This gear sits on a servo and turns a robot's head. It works indoors, next to people, without grease.

From the servo's axis:
- The driven gear has 48 teeth, module 1, 20° pressure angle, 7 mm face. Its axis is 48 mm away.
- The head must turn 90° each way, and the servo turns 180° in all.
- The servo's horn is a flat 22 mm disc with four M2.5 threads, 3.4 mm deep, on a 16 mm circle.
- The deck's underside is 14 mm above the horn's face.
- Peak torque is 1.1 N·m.

We build 50 robots a year, with one of these in each.

Servo and head both turn through 180°, so the ratio is 1:1. That means 48 teeth of module 1, which also suits the 48 mm centre distance.

Acetal runs quietly and without grease. At 50 a year, a disc that is turned and then hobbed needs no mould.

At peak torque the teeth carry 1.1 / 0.024 = 46 N. Over a 7 mm face that is 46 / (7 × 1 × 0.4) = 16 MPa at the root, which is low for acetal, so the face need be no wider than its mate's. The teeth are 0.15 mm thinner than nominal at the pitch circle, so that they do not bind at a fixed centre distance.

Four 2.9 mm holes on the 16 mm circle let M2.5 x 10 screws reach 3 mm into the horn, short of its 3.4. A 6 mm hole runs through the middle.

The part in build123d (millimetres):

```python
"""Pan pinion."""

import math
from build123d import *

GEAR_MODULE = 1
GEAR_TEETH = 48
GEAR_W = 7
GEAR_BACKLASH = 0.15
HORN_PCD = 16
CLEAR = {2.2: 2.5, 2.5: 2.9, 2.9: 3.3, 3: 3.4, 4: 4.5, 5: 5.5, 6: 6.6}  # clearance holes
HANGING = (Align.CENTER, Align.CENTER, Align.MAX)


def sin(degrees):
    return math.sin(math.radians(degrees))


def cos(degrees):
    return math.cos(math.radians(degrees))


def tan(degrees):
    return math.tan(math.radians(degrees))


def ring_of(pcd, count, z=0.0, start=45):
    return [Pos(pcd / 2 * cos(start + 360 * k / count), pcd / 2 * sin(start + 360 * k / count), z) for k in range(count)]


def prism(sketch, start, end, plane=Plane.XY):
    """The sketch, laid on plane and drawn out from start to end along its normal."""
    return Solid.extrude(plane.offset(start) * sketch.face(), plane.z_dir * (end - start))


def bore(places, d, depth):
    """Plain holes, down from each place, in the part that is being built."""
    with Locations(*places):
        Cylinder(d / 2, depth, align=HANGING, mode=Mode.SUBTRACT)


GEAR_TIP_R = GEAR_MODULE * (GEAR_TEETH + 2) / 2
PINION_PROFILE = [(3, 0), (GEAR_TIP_R, 0), (GEAR_TIP_R, GEAR_W), (3, GEAR_W)]
HORN_SCREWS = ring_of(HORN_PCD, 4, start=0)


def tooth_sketch():
    """The outline of a 20 degree involute wheel, with a gap on +x."""
    pitch_r = GEAR_MODULE * GEAR_TEETH / 2
    base_r, root_r = pitch_r * cos(20), pitch_r - 1.25 * GEAR_MODULE

    def flank(r, tooth, side):
        pressure = math.acos(base_r / r)
        half = (math.pi * GEAR_MODULE / 2 - GEAR_BACKLASH) / 2 / pitch_r + tan(20) - math.radians(20) - math.tan(pressure) + pressure
        turn = 360 * (tooth + 0.5) / GEAR_TEETH + side * math.degrees(half)
        return r * cos(turn), r * sin(turn)
    with BuildSketch() as wheel:
        with BuildLine():
            for k in range(GEAR_TEETH):
                for side in (-1, 1):
                    ThreePointArc(*[flank(r, k, side) for r in (root_r, pitch_r, GEAR_TIP_R)])
                Line(flank(GEAR_TIP_R, k, -1), flank(GEAR_TIP_R, k, 1))
                Line(flank(root_r, k, 1), flank(root_r, k + 1, -1))
        make_face()
    return wheel.sketch


with BuildPart() as gear:
    add(prism(tooth_sketch(), 0, GEAR_W))
    bore([Pos(0, 0, GEAR_W)], 2 * PINION_PROFILE[0][0], GEAR_W)
    bore([p * Pos(0, 0, GEAR_W) for p in HORN_SCREWS], CLEAR[2.5], GEAR_W)

result = gear.part
```
